A delivery robot needs a plate that closes its frame and carries the deck's posts and the sensors. Coordinates in mm from the robot's middle, y rearward.

- Below: bracket straps at x ±142 to ±204, y ±112 to ±216, with M6 uprights at (±154, ±204); wall threads M5 at (±94, ±70).
- Above: four 32 mm deck posts with M6 threads at (±172, ±160), up to 150 N each.
- Scanner: M3, 40 square, about (0, −85), with its lead below. Speaker: 36 mm basket, M3, 33 square, about (0, 150). Antenna leads at (±70, 150). The lead to the deck's lights rises at (−120, 130), in a grommet for a 20 mm hole.
- M4 fixings for the covers above at (±136, −122), (±136, 45) and (±115, −163).
- Covers on all four sides have their inner faces at ±222; their 5 mm pins rise at (±176, ±209) and (±209, ±135).
- Control panel, ahead of y −180: x ±137 at the plate's height, ±141 above the plate; its buttons reach y −164 within x ±75.
- Boards below need access.
- Keep it light. Yearly need: 200.

The posts stand right above the bracket straps, so their load passes straight through and the plate hardly bends. That allows 3 mm aluminium, about 1.2 kg; steel would weigh 3.4 kg, high up in the robot.

It stays flat: one laser cut, then powder coating. At 443 mm square it ends 0.5 mm inside the covers and backs their top edges when someone leans on them. The cover pins enter 5.5 mm holes.

The front is cut away 280 mm wide for the control panel, with a further notch 160 mm wide back to y −150 for the buttons. A window of 140 × 130 mm gives access to the boards, and two side windows of 46 × 170 mm take out another 0.12 kg.

The posts screw onto M6 studs pressed into the plate, so no spanner is needed beneath. Pressed nuts take the cover and speaker screws for the same reason. A 20 mm hole under the scanner passes its lead; a second one takes the grommet for the deck lights' lead.

The part in OpenSCAD (millimetres):

```openscad
// Upper plate.

$fn = 96;

HALF = 225;  // half the width and half the length
CORNER_R = 25;
COVER_T = 3;
INSIDE = HALF - COVER_T;
VEE_HALF = 132;  // the front cover's cut: flanks at 45 degrees and a round bottom
WELL_X = 136;
WELL_YS = [-122, 45];
SCANNER_Y = -85;
POST_X = 172;
POST_Y = 160;
SPEAKER_Y = 150;
DECK_LEAD = [-120, 130];
PANEL_BACK = -180;
EAR_X = 115;
EAR_Y = -163;
BAY = 80;  // from the middle to each inner wall
PLATE_T = 3;
PLATE_HALF = INSIDE - 0.5;  // it backs the top edges of the white covers
LIP_X = 94;
TOP_Y = 70;
UPRIGHT_X = 154;
UPRIGHT_Y = 204;
GROMMET_D = 20;
BLOCK_HOLE = 13;
BLOCK_AT = INSIDE - BLOCK_HOLE;
HIGH_BLOCK_X = 176;
BLOCK_Y = 135;
SCANNER_HOLES = 40;
SPEAKER_CUT = 37;
SPEAKER_HOLES = 33;
ANTENNA_X = 70;
CLEAR_3 = 3.4;
CLEAR_5 = 5.5;
CLEAR_6 = 6.6;
CLINCH_3 = 4.2;
CLINCH_4 = 5.4;
SIDES = [-1, 1];  // right, left
CORNERS = [for (end = SIDES, side = SIDES) [side, end]];  // front right, front left, rear right, rear left

// The four corners of a rectangle about x, y.
function grid(dx, dy, x = 0, y = 0) =
    [for (c = CORNERS) [x + c[0] * dx / 2, y + c[1] * dy / 2]];

function at_corners(places) =
    [for (c = CORNERS, p = places) [c[0] * p[0], c[1] * p[1]]];

// Round holes of one diameter at their places.
module circles(diameter, places) {
    for (p = places)
        translate(p) circle(d = diameter);
}

module rounded_rectangle(width, height, r) {
    offset(r = r)
        square([width - 2 * r, height - 2 * r], center = true);
}

WELLS = [for (side = SIDES, y = WELL_YS) [side * WELL_X, y]];
POSTS = at_corners([[POST_X, POST_Y]]);
EARS = [for (side = SIDES) [side * EAR_X, EAR_Y]];
SCANNER_SCREWS = grid(SCANNER_HOLES, SCANNER_HOLES, y = SCANNER_Y);
SPEAKER_SCREWS = grid(SPEAKER_HOLES, SPEAKER_HOLES, y = SPEAKER_Y);

linear_extrude(PLATE_T)
    difference() {
        rounded_rectangle(2 * PLATE_HALF, 2 * PLATE_HALF, CORNER_R - HALF + PLATE_HALF);

        // room for the front panel and its buttons
        translate([0, PANEL_BACK + 2]) {
            translate([-VEE_HALF - 8, -60]) square([2 * VEE_HALF + 16, 60]);
            rounded_rectangle(2 * BAY, 56, 8);
        }

        // service window
        translate([0, 40]) rounded_rectangle(140, 130, 16);

        for (side = SIDES)
            translate([side * (POST_X + 2), 0]) rounded_rectangle(46, 170, 16);

        circles(6, POSTS);
        circles(CLEAR_6, at_corners([[UPRIGHT_X, UPRIGHT_Y]]));
        circles(CLEAR_5, at_corners([[LIP_X, TOP_Y], [HIGH_BLOCK_X, BLOCK_AT], [BLOCK_AT, BLOCK_Y]]));
        circles(CLINCH_4, concat(WELLS, EARS));
        circles(CLEAR_3, SCANNER_SCREWS);
        circles(CLINCH_3, SPEAKER_SCREWS);
        circles(SPEAKER_CUT, [[0, SPEAKER_Y]]);
        circles(GROMMET_D, [[0, SCANNER_Y], DECK_LEAD]);
        circles(8, [for (side = SIDES) [side * ANTENNA_X, SPEAKER_Y]]);
    }
```
